Each of the autoclave's two carrying handles hangs on one of these, so 8,000 a year. It joins a moulded handle to the vessel's polished wall, 2 mm stainless 304, 142 mm outside radius. The wall may not be pierced.

Take the vessel's rim and axis as datum. The handle has a pocket, 59.5 mm wide and open at the top, that slides up over the part from below. The pocket's floor comes to rest 37 mm below the rim, and its inner face at 154 mm from the axis. Two M5 screws, 12 mm apart and 26 mm below the rim, come in from outside; their tips reach 147 mm from the axis. They need square weld nuts, 9 x 9 x 4.2 mm. The hand lifts with 110 N, 200 mm from the axis. The wall reaches 126 °C.

The screws need nuts behind a face that stands 12 mm off a wall nobody may drill. A hat-shaped bracket welded to the wall gives that room. It is 304 like the vessel, 2.5 mm thick, and stamped in a progressive die at 8,000 a year.

The crown's outer face lies at 154 mm. Behind it, 9.5 mm is free to the wall, enough for the 4.2 mm nuts and the screw tips. The nuts sit over two 7 mm holes.

The feet lean about 9°, so each lies along the curved wall for its resistance welds. Over the tilted ends of the feet the whole is 58.8 mm wide, which leaves about 0.3 mm a side in the pocket.

It is 22 mm high, centred on the screws, so its lower edge meets the pocket's floor 37 mm below the rim. The 110 N then passes by contact, and the screws mainly hold the handle against tipping. It bears on the crown's upper edge, 11 mm above them, so 110 × 46 = 5,060 N·mm pulls the pair with about 460 N. At the wall the moment is 110 × 58 = 6,400 N·mm, a couple of about 290 N over the feet's 22 mm.

The model, in FreeCAD:

```python
"""Handle bracket. Its origin is on the vessel's axis at the screws' height, 26 mm below the rim."""

from math import asin, cos, sin

import FreeCAD as App
import Part
from FreeCAD import Vector

HEAVY = 2.5
NUT_HOLE = 7
BORE_R = 140
WALL = 2
VESSEL_R = BORE_R + WALL
BRACKET_X = 154
BRACKET_W = 58
BRACKET_H = 22
BRACKET_PITCH = 12


def both_sides(half):
    return [*half, *[(x, -y) for x, y in half[::-1]]]


web, foot, crown = 16, BRACKET_W / 2, BRACKET_X - HEAVY
lean = asin((web + foot) / 2 / VESSEL_R)
half = [*[((VESSEL_R - y * sin(lean)) / cos(lean), y) for y in (foot, web)], (crown, web)]
outer = [
    (half[0][0] + HEAVY * cos(lean), foot + HEAVY * sin(lean)),
    ((VESSEL_R + HEAVY - (web + HEAVY) * sin(lean)) / cos(lean), web + HEAVY),
    (BRACKET_X, web + HEAVY),
]

points = [Vector(x, y, -BRACKET_H / 2) for x, y in both_sides(half) + both_sides(outer)[::-1]]
profile = Part.Face(Part.makePolygon(points + points[:1]))
bracket = profile.extrude(Vector(0, 0, BRACKET_H))

# Each bend has one thickness inside
for radius, corners in ((HEAVY, (outer[1], half[2])), (2 * HEAVY, (half[1], outer[2]))):
    edges = [
        min(bracket.Edges, key=lambda e: e.CenterOfMass.distanceToPoint(Vector(x, y, 0)))
        for x, y in both_sides(corners)
    ]
    bracket = bracket.makeFillet(radius, edges)

nut_holes = [
    Part.makeCylinder(NUT_HOLE / 2, HEAVY, Vector(crown, y, 0), Vector(1, 0, 0))
    for y in (-BRACKET_PITCH / 2, BRACKET_PITCH / 2)
]

result = bracket.cut(nut_holes)
Part.show(result)
```
